We need the first gear of a small gearbox, the one that sits on the motor's shaft. Heights count from the motor's face.

The shaft is 2 mm, with a knurl 2.02 mm across from 2.5 to 6.5 mm, where the shaft ends. The gear drives a 32-tooth wheel of module 0.3, 20° pressure angle and profile shift -0.3. That wheel is 1.4 mm wide, from 5.1 to 6.5 mm, on an axis 6.6 mm away. The stage must reduce 2.67 to 1.

After the gear is on, a plate with a 6.4 mm hole is lowered over it. It runs at 11,200 rpm in grease and sees about 32 mN m when the motor stalls. Volume is 9,000 a year.

A reduction of 2.67 from 32 teeth means 12 teeth. So few would be undercut without a profile shift of about (17 − 12) / 17 = 0.29. A shift of +0.3 cures that and balances the wheel's −0.3, so the centres stay at 6.6 mm. The tips come to 4.32 mm and pass the plate's 6.4 mm hole easily.

At stall the tooth force is 32 mN m / 1.8 mm = 18 N on a 1.4 mm face. Brass carries that, and C360 turns and hobs cleanly, so the gear is turned from bar, reamed and hobbed.

It is 4 mm long, much more than the mesh needs, to use the whole knurl for grip. The bore is 2 mm, a press fit on the 2.02 mm knurl, with 0.5 mm of brass left under the tooth roots. A 90° countersink at the motor's end guides it onto the shaft.

The part in CadQuery (millimetres):

```python
"""Motor pinion; z = 0 at the shaft's end, 6.5 from the motor's face, and +z runs toward the motor."""

import math
import cadquery as cq

# module, teeth, shift, addendum; the pinion's tips are cut back to a land of 0.47 module
FINE_PINION = (0.3, 12, 0.3, 0.9)
PRESSURE_ANGLE, BACKLASH = 20, 0.03
GEAR_MOUTH = 0.15
MOTOR_PINION_L = 4
ROTOR_SHAFT = 2


def polar(r, angle):
    return (r * math.cos(math.radians(angle)), r * math.sin(math.radians(angle)))


def tip_d(gear):
    m, z, x, addendum = gear
    return m * (z + 2 * addendum + 2 * x)


def root_d(gear):
    m, z, x, _ = gear
    return m * (z - 2.5 + 2 * x)


def base_r(gear):
    m, z, _, _ = gear
    return m * z / 2 * math.cos(math.radians(PRESSURE_ANGLE))


def half_tooth(gear, r):
    """Half the angle that a tooth takes at radius r; below the base circle its flanks are radial."""
    m, z, x, _ = gear
    alpha = math.radians(PRESSURE_ANGLE)
    involute = lambda a: math.tan(a) - a
    thick = m * (math.pi / 2 + 2 * x * math.tan(alpha)) - BACKLASH
    return math.degrees(thick / (m * z) + involute(alpha) - involute(math.acos(min(base_r(gear) / r, 1))))


def gear_sketch(gear):
    """Involute teeth with fully rounded roots, the first on +x."""
    z, tip, root = gear[1], tip_d(gear) / 2, root_d(gear) / 2
    half = lambda r: half_tooth(gear, r)
    gap = math.radians(180 / z - half(root))
    foot = root * math.cos(gap) / (1 - math.sin(gap))
    start = max(base_r(gear), foot)
    radii = [start + (tip - start) * (k / 5) ** 1.5 for k in range(6)]
    sketch = cq.Workplane("XY")
    for a in (360 * k / z for k in range(z)):
        sketch = (
            sketch.spline([polar(r, a - half(r)) for r in radii])
            .threePointArc(polar(tip, a), polar(tip, a + half(tip)))
            .spline([polar(r, a + half(r)) for r in reversed(radii)])
            .threePointArc(polar(root, a + 180 / z), polar(start, a + 360 / z - half(start)))
        )
    return sketch.close()


result = (
    gear_sketch(FINE_PINION)
    .extrude(MOTOR_PINION_L)
    .faces(">Z")
    .workplane(origin=(0, 0, MOTOR_PINION_L))
    .cskHole(ROTOR_SHAFT, ROTOR_SHAFT + 2 * GEAR_MOUTH, 90)
)
```
